This link joins shoulder and elbow of a welding robot. Datum: the shoulder axis, x forward, z up, depth measured outward from the plane of both reducer faces.

- Shoulder reducer at z 0: 180 mm pilot, 15 M10 on a 152 mm circle, in fives 14.5° apart, 10 mm pin at z −55.
- Elbow reducer at z 760: 118 mm pilot, 12 M8 on a 96 mm circle, in fours 17.5° apart, 8 mm pin at z 726. All groups centre on 30, 150 and 270° from x.
- Steel rings lie between the bolt heads and the link, so that the heads don't sink into it: 174 mm outside, 128 inside and 6.35 thick at the shoulder; 116, 76 and 4.76 at the elbow.
- A 6 mm service pin through the link sets each joint's zero, at (41, 112) for the shoulder and (−24, 671) for the elbow. An M8 grease plug sits on each axis.
- Two 23 mm conduits run under a flat cover, in clamps 66 mm high at depth 54, centred on (−26, 212) and (−34, 556), each with two M6 42 mm apart across the link.
- M8 stop buffers: at z 586, depth 34, facing forward at x 46 and backward at x −112; and at (−104, 461), depth 42, facing back and 10.5° up.

Peak moment is 2,750 N m at the shoulder and 1,020 at the elbow. The shoulder motor lifts this link, so weight counts. 800 a year.

Weight and a hollow shape point to an aluminium casting. A356 in sand, aged to T6, suits 800 a year; a die-casting tool would not pay for itself, and the closed room needs a core anyway.

The shank is a box with a channel on top. A 10 mm web separates them: the conduits lie above it, and the closed box below resists twisting. Three 56 mm holes in the web support the core and let the sand out.

The front and rear walls are about 1,700 mm² each and 130 mm apart. At 2,750 N m they carry 2,750,000 / (1,700 × 130) = 12 MPa, against a yield of 165, so stiffness sets the walls, not strength.

Both reducer seats face the same way and are cut in one set-up, which keeps the two axes parallel. The clamp beds and buffer seats have their own thickened places, so that the M6 and M8 threads have depth without a heavy wall throughout.

The part in CadQuery (millimetres):

```python
"""Lower arm. The origin lies on the shoulder axis, 118 from the plane of the reducer faces: a depth d in the brief is y = -118 - d. J2 is the shoulder, J3 the elbow."""

import math
import cadquery as cq


def ring(pcd, count, start=0, centre=(0, 0)):
    """Points evenly spaced on a bolt circle."""
    return [polar(pcd / 2, start + k * 360 / count, centre) for k in range(count)]


def polar(r, angle, centre=(0, 0)):
    return centre[0] + r * math.cos(math.radians(angle)), centre[1] + r * math.sin(math.radians(angle))


def grid(us, vs):
    return [(u, v) for u in us for v in vs]


def rounded(*corners):
    """The outline of a polygon whose corners (u, v, r) are rounded."""
    circles = []
    for before, (u, v, r), after in zip(corners[-1:] + corners, corners, corners[1:] + corners[:1]):
        a, b = (cq.Vector(p[0] - u, p[1] - v, 0).normalized() for p in (before, after))
        centre = cq.Vector(u, v, 0) + (a + b) * (r / abs(a.cross(b).z))
        circles.append((centre.x, centre.y, math.copysign(r, b.cross(a).z)))
    return circles


def oblong(u0, u1, v0, v1, r):
    return rounded((u0, v0, r), (u1, v0, r), (u1, v1, r), (u0, v1, r))


def disc(d, centre=(0, 0)):
    return [(*centre, d / 2)]


def inset(shape, by):
    return [(u, v, r - by) for u, v, r in shape]


SHOULDER_X, SHOULDER_Z = 185, 525
ARM_LENGTH = 760
J3_AT = (0, ARM_LENGTH)
DRAFT = 1.5
STOCK = 3
PLAY = 0.04  # comes off every spigot that enters an H7 seat
LINK_PLAY = 0.12  # in the milled pilots between links, which no gear mesh depends on
PITCH = {5: 0.8, 6: 1, 8: 1.25}
CLEAR = {8: 9, 10: 11}
DOWEL_LENGTH = {8: 16, 10: 20}  # ISO 2338, half in each piece
ARM_ZERO_PIN = 6
WAYS = {"+X": (1, 0, 0), "-X": (-1, 0, 0), "+Y": (0, 1, 0), "-Y": (0, -1, 0)}
CRANK_ANGLES = (30, 150, 270)  # the output bolts stand in three groups between the cranks
J2_OUTPUT, J3_OUTPUT = 180, 118
J2_OUT_POINTS = [polar(76, a + 60 + 14.5 * k) for a in CRANK_ANGLES for k in range(-2, 3)]
J3_OUT_POINTS = [polar(48, a + 60 + 17.5 * (k - 1.5)) for a in CRANK_ANGLES for k in range(4)]
J2_DOWEL, J3_DOWEL = (10, 55), (8, 34)
OUTPUT_Y = -118  # both output faces
CLAMP_BED_Y = -172  # two stacked clamps stand on this face
CLAMP_PITCH = 42
CABLE_BOX_TOP = 318
TURRET_COVER_T = 5.5
J2_ZERO_AT, J3_ZERO_AT = polar(119, 70), polar(92, -105)  # from their axes
ARM_PARTING, ARM_INNER, ARM_OUTER, HUB_Y = -134, -115, -242, -140
ARM_SIDE = [(0, 0, 122), (340, 280, -300), (241, 600, -200), (*J3_AT, 86), (92, 560, 200), (-1010, 290, -902)]  # hubs, and the shank bowed backward
ARM_FRONT = rounded((-150, -200, 5), (-60, -200, 5), (-60, 950, 5), (-148, 950, 5), (-162, 712, 90), (ARM_OUTER - STOCK, 606, 50), (ARM_OUTER - STOCK, 160, 50), (-166, 66, 90))  # (y, z)
ARM_WALL = 17
ARM_CHANNEL = (150, 612)  # the harness lies on a web between these heights
ARM_ROOM = oblong(-96, 28, 172, 592, 20)  # under the web, so that the shank is a closed box
ARM_CORE_HOLES = [disc(56, (-34, z)) for z in (290, 380, 470)]
ARM_CLAMPS = [(-26, 212, 90), (-34, 556, 90)]
ARM_COVER_SCREWS = [(-100, 196), (40, 196), *grid((-97, 29), (385, 570))]
J3_BUFFER_AT, J3_BUFFER_X = (-152, 586), 46  # (y, z) of both elbow stop buffers, and x of the front one's seat
J2_REAR_STOP = 100.5
REAR_BUFFER = (30, 15, 8)
J2_LANDING_X, J2_REAR_Y, J3_REAR_X = -249, -160, -112
J2_REAR_AT = polar(CABLE_BOX_TOP + TURRET_COVER_T + REAR_BUFFER[1] - SHOULDER_Z, 90 - J2_REAR_STOP, polar(J2_LANDING_X - SHOULDER_X, -J2_REAR_STOP))
J2_REAR_SEAT = rounded(*[(*polar(out, -90 - J2_REAR_STOP, polar(along, -J2_REAR_STOP, J2_REAR_AT)), 10) for along, out in ((-27, 22), (27, 22), (27, 0), (-27, 0))])
J2_REAR_BOSS = oblong(-110, -88, J2_REAR_AT[1] - 26, J2_REAR_AT[1] + 38, 8)  # the wall is thicker behind the seat


def arcs(shape):
    """For each circle of an outline: where its arc begins, its middle and its end."""
    headings = []
    for (u, v, r), (p, q, s) in zip(shape, shape[1:] + shape[:1]):
        headings.append(math.degrees(math.atan2(q - v, p - u) + math.asin((r - s) / math.hypot(p - u, q - v))))
    out = []
    for (u, v, r), enter, leave in zip(shape, headings[-1:] + headings, headings):
        turn = (leave - enter) % 360 if r > 0 else -((enter - leave) % 360)
        out.append([polar(r, enter + turn * k / 2 - 90, (u, v)) for k in range(3)])
    return out


def outline(plane, shape):
    """An outline drawn on a workplane."""
    if len(shape) == 1:
        u, v, r = shape[0]
        return plane.transformed(rotate=(0, 0, 180), offset=(u, v, 0)).circle(r)
    first, *others = arcs(shape)
    path = plane.moveTo(*first[0]).threePointArc(first[1], first[2])
    for start, middle, end in others:
        path = path.lineTo(*start).threePointArc(middle, end)
    return path.close()


def level(shape, y):
    return outline(cq.Workplane("XZ", origin=(0, y, 0)), shape)


def prism(shape, start, end):
    """An outline (x, z) extruded from one y to another."""
    return level(shape, start).extrude(start - end)


def across(shape):
    """An outline (y, z) extruded through the whole width of the arm."""
    return outline(cq.Workplane("YZ", origin=(-200, 0, 0)), shape).extrude(400)


def drawn(shape, parting, *ends):
    """An outline (x, z) drawn from the parting to each end, with draft."""
    slope = math.tan(math.radians(DRAFT))
    wires = [level(inset(shape, abs(y - parting) * slope), y).val() for y in sorted([parting, *ends])]
    return cq.Workplane(obj=cq.Solid.makeLoft(wires, True))


def facing(side, at, point):
    """A place whose z looks toward side."""
    u, v = point
    if side[1] == "X":
        return cq.Plane((at, u, v), (0, 1, 0), WAYS[side]).location
    return cq.Plane((u, at, v), (1, 0, 0), WAYS[side]).location


def sunk(side, at, points, *steps):
    """Round cutters with the profile steps (radius, height), one at each point of a face."""
    profile = [(0, steps[0][1]), *steps, (0, steps[-1][1])]
    cutter = cq.Workplane("YZ").polyline(profile).close().revolve(360, (0, 0, 0), (0, 1, 0)).val()
    return cq.Workplane("XY").newObject([cutter.moved(facing(side, at, p)) for p in points])


def seat(at, floor, d, centre=(0, 0), lead=1):
    """A round pocket with a lead-in chamfer."""
    return sunk("+Y", at, [centre], (d / 2 + lead, 0), (d / 2, -lead), (d / 2, floor - at))


def drilled(side, at, points, d, depth):
    r = d / 2
    return sunk(side, at, points, (r, 0), (r, -depth), (0.05, -depth - 0.6 * r))  # the drill's point


def tapped(side, at, points, d, depth):
    r = round(d - PITCH[d] + 0.001, 1) / 2
    bottom = depth + 2.5 * PITCH[d]
    return sunk(side, at, points, (d / 2, 0), (d / 2, -depth), (r, -depth), (r, -bottom), (0.05, -bottom - 0.6 * r))


# the casting
arm = drawn(ARM_SIDE, ARM_PARTING, ARM_OUTER - 20, ARM_INNER).faces(">Y").edges().fillet(14)
arm = arm.intersect(across(ARM_FRONT))
arm = (
    arm.edges()
    .filter(lambda e: max(e.startPoint().y, e.endPoint().y) < ARM_PARTING - 1
            and not (e.geomType() == "LINE" and abs(e.tangentAt(0).x) > 0.999))
    .fillet(5)
)

low, high = ARM_CHANNEL
trough = drawn(inset(ARM_SIDE, ARM_WALL + 1), ARM_OUTER - 20, HUB_Y - 2).faces(">Y").edges().fillet(6)
web = across(rounded((CLAMP_BED_Y - 2, low + 10, 20), (-120, low - 50, 2), (-120, high + 50, 2), (CLAMP_BED_Y - 2, high - 10, 20)))
arm = arm.cut(trough.cut(web))

for centre, output in (((0, 0), J2_OUTPUT), (J3_AT, J3_OUTPUT)):
    arm = arm.union(drawn(disc(output + 24, centre), ARM_PARTING, OUTPUT_Y + 5 + STOCK))

for span in ((26, J3_BUFFER_X + STOCK), (J3_REAR_X - STOCK, -96)):  # bosses of the J3 buffers
    boss = drawn(oblong(*span, J3_BUFFER_AT[1] - 22, J3_BUFFER_AT[1] + 22, 6), ARM_PARTING, J3_BUFFER_AT[0] - 22, ARM_PARTING + 5)
    arm = arm.union(boss.faces("<Y").edges().fillet(4).faces(">Y").edges().fillet(3))

# the core
core = prism(ARM_ROOM, CLAMP_BED_Y + 8, ARM_INNER - 10).faces("|Y").edges().fillet(8)
for x, z, _ in ARM_CLAMPS:
    core = core.cut(prism(oblong(x - 34, x + 34, z - 14, z + 14, 8), CLAMP_BED_Y, CLAMP_BED_Y + 22).faces("|Y").edges().fillet(4))
core = core.cut(prism(J2_REAR_BOSS, CLAMP_BED_Y, ARM_INNER))
for hole in ARM_CORE_HOLES:
    core = core.union(prism(hole, CLAMP_BED_Y - 2, CLAMP_BED_Y + 20))

# the machining
tilt = math.radians(J2_REAR_STOP)
j2_rear_thread = (
    cq.Workplane(cq.Plane((J2_REAR_AT[0], J2_REAR_Y, J2_REAR_AT[1]), (0, -1, 0), (math.sin(tilt), 0, math.cos(tilt))))
    .circle(4)
    .extrude(18)
)
buffer_low, buffer_high = J3_BUFFER_AT[1] - 33, J3_BUFFER_AT[1] + 33
buffer_y = J3_BUFFER_AT[0] - 23

ARM_CUTS = [
    prism(disc(230), OUTPUT_Y + 5, OUTPUT_Y + 10),
    seat(OUTPUT_Y + 5, OUTPUT_Y, J2_OUTPUT - PLAY + LINK_PLAY),
    prism(disc(166, J3_AT), OUTPUT_Y + 5, OUTPUT_Y + 10),
    seat(OUTPUT_Y + 5, OUTPUT_Y, J3_OUTPUT - PLAY + LINK_PLAY, J3_AT),
    prism(oblong(-125, 65, 140, 625, 12), ARM_OUTER, ARM_OUTER - 5),
    prism(disc(176), HUB_Y, HUB_Y - 8),
    prism(disc(118, J3_AT), HUB_Y + 4, HUB_Y - 6),
    # the spot faces under the clamps
    *[sunk("-Y", CLAMP_BED_Y - 4, ring(0.3 * CLAMP_PITCH, 2, heading + 90, (x, z)), (25, 0), (25, -4)) for x, z, heading in ARM_CLAMPS],
    # grease outlets
    sunk("-Y", HUB_Y, [(0, 0)], (4, 0), (4, -25)),
    sunk("-Y", HUB_Y + 4, [J3_AT], (4, 0), (4, -21)),
    # dowels and zero pins
    *[drilled("+Y", OUTPUT_Y, [(0, z - r)], d, DOWEL_LENGTH[d] / 2 + 1) for z, (d, r) in ((0, J2_DOWEL), (ARM_LENGTH, J3_DOWEL))],
    drilled("+Y", ARM_INNER, [J2_ZERO_AT, (J3_ZERO_AT[0], ARM_LENGTH + J3_ZERO_AT[1])], ARM_ZERO_PIN, 31),
    # output bolts
    drilled("-Y", HUB_Y, [(u, -v) for u, v in J2_OUT_POINTS], CLEAR[10], 26),
    drilled("-Y", HUB_Y + 4, [(u, ARM_LENGTH - v) for u, v in J3_OUT_POINTS], CLEAR[8], 22),
    # cover and clamp screws
    tapped("-Y", ARM_OUTER, ARM_COVER_SCREWS, 5, 10),
    *[tapped("-Y", CLAMP_BED_Y, ring(CLAMP_PITCH, 2, heading + 90, (x, z)), 6, 14) for x, z, heading in ARM_CLAMPS],
    # stop buffers
    prism(oblong(J3_BUFFER_X, J3_BUFFER_X + 22, buffer_low, buffer_high, 10), buffer_y, buffer_y + 47),
    tapped("+X", J3_BUFFER_X, [J3_BUFFER_AT], 8, 13.5),
    prism(oblong(J3_REAR_X - 22, J3_REAR_X, buffer_low, buffer_high, 10), buffer_y, buffer_y + 47),
    prism(J2_REAR_SEAT, J2_REAR_Y - 19, J2_REAR_Y + 45),
    j2_rear_thread,
    tapped("-X", J3_REAR_X, [J3_BUFFER_AT], 8, 13.5),
]

result = arm.cut(core, clean=False)
for cutter in ARM_CUTS:
    result = result.cut(cutter, clean=False)
```
